In a burette clamp, a wing nut on this piece pulls the jaw shut while the piece itself rocks with the jaw. All heights are from its pivot.
- Pivot: a 2.5 mm pin across a slot 5.6 mm wide. The boss round it is open behind and ends 3.6 mm below the pivot; nothing may stick out.
- Above: an M5 wing nut, 4.2 mm high, on a washer 1 mm thick with a 5.3 mm bore.
- The washer's underside travels from 19 mm with the jaw shut to 30 mm on a tube of about 34 mm, 31.4 mm on the largest tube, 40 mm, and 31.5 mm at the jaw's stop.
- At least four turns of thread must hold at 30 mm, and two at the stop.
- Pull: up to 900 N from a hard twist.
- The nut is fitted by hand at assembly.
- Reagent splashes; 10,000 a year.

The washer's bore and the nut fix the diameter at M5, so what is left is the length and the eye. The top stands 35.8 mm above the pivot. With the washer at 30 mm that gives nearly five turns in the nut, and three on the largest tube and at the stop. The thread is 22 mm long, down to 13.8 mm, so the nut never runs out of it with the jaw shut.

A plain 5 mm rod needs no forging or casting. I turn and thread it from drawn C360 brass, which cuts freely, then cross drill it and plate it with nickel.

The eye is 2.6 mm, free on its pin, with 1.2 mm of wall on each side. That is the weakest section in tension: 900 N on 7.2 mm² is about 125 MPa, which drawn bar carries. The foot ends 3 mm below the pivot, inside the boss, with 1.7 mm of metal under the hole. A domed top helps the nut to start.

The part in build123d (millimetres):

```python
"""Stud."""

from build123d import *

CHAMFER = 0.5
PIN_D, PIN_PLAY = 2.5, 0.1
STUD_D = 5
STUD_TOP, STUD_FOOT, STUD_DOME = 35.8, 3, 0.7  # the whole nut is on the thread up to a tube of 32, three turns of it at 40
PIN_HOLE = PIN_D + PIN_PLAY

r = STUD_D / 2
with BuildPart() as stud:
    with BuildSketch():
        with BuildLine():
            Polyline((0, STUD_TOP), (0, -STUD_FOOT), (r, -STUD_FOOT), (r, STUD_TOP - STUD_DOME))
            TangentArc((0, STUD_TOP), (r, STUD_TOP - STUD_DOME), tangent=(1, 0))
        make_face()
    revolve(axis=Axis.Y)
    chamfer(stud.edges().sort_by(Axis.Y)[0], CHAMFER)
    Hole(PIN_HOLE / 2)

result = stud.part
```
